The base of a table tennis robot is a steel tray, open at the rear between two flanges 173 mm apart, and this panel closes it and passes on the load of two folding net arms. Measured from the middle of the panel and up from the ground, the flanges have M3 nuts at ±93 mm, 35 and 70 mm up; a 3 mm steel bracket lies on the outer face, with M4 screws at ±54 mm, 60 mm up, and at 0, 19 mm up, and M8 pivot bolts at ±75 mm, 19 mm up, each pulling 1,500 N against a 13 mm nut on the inner face. A cloth band needs at least 5 mm of bare face above the bracket, whose top is at 100 mm; the tray's underside is at 5 mm and the tray is 213 mm wide. It is used indoors, and 1,000 are needed a year.

The bracket outside is stiff and takes the arms' bending, so this piece only has to close the base, be pinched by the bolts and pass the arms' weight on to the flanges. A flat blank of 1.5 mm DC01 does that, laser-cut and powder-coated, with no bends and no tool.

It is 194 mm wide, which covers the 173 mm opening and leaves 2.3 mm of steel outside the M3 holes. It runs from 5 mm, level with the tray's underside, to 107 mm. That leaves 7 mm of face above the bracket for the cloth band.

The holes are plain clearance: 3.4 mm for M3, 4.5 mm for M4 and 9 mm for the pivots. A pivot nut's bearing face is at least 11.6 mm across, so its area is π/4 × (11.6² − 9²) = 42 mm², and 1,500 N presses with 36 MPa, which soft steel carries easily. The corners are rounded by 1.5 mm.

The model, in build123d:

```python
"""Rear panel, lying flat: x across from its middle, y the height above the ground, z = 0 on its outer face."""

from build123d import *

SHEET = 1.5  # thickness
FLOOR_Z = 5
BASE_TOP = 107
PANEL_HALF = 97
PANEL_SCREW_X = 93
REAR_SCREW_Z = (35, 70)
CLEAR = {3: 3.4, 4: 4.5, 5: 5.5, 8: 9}  # clearance holes by thread
PIVOT_X = 75
NET_Z = 19
BRACKET_SCREWS = [(-54, 60), (54, 60), (0, NET_Z)]
holes = ([(s * PANEL_SCREW_X, z, 3) for s in (-1, 1) for z in REAR_SCREW_Z]
                     + [(s * PIVOT_X, NET_Z, 8) for s in (-1, 1)] + [(x, z, 4) for x, z in BRACKET_SCREWS])

with BuildPart() as panel:
    with BuildSketch():
        with Locations((0, (FLOOR_Z + BASE_TOP) / 2)):
            RectangleRounded(2 * PANEL_HALF, BASE_TOP - FLOOR_Z, 1.5)
        for x, z, thread in holes:
            with Locations((x, z)):
                Circle(CLEAR[thread] / 2, mode=Mode.SUBTRACT)
    extrude(amount=SHEET)

result = panel.part
```
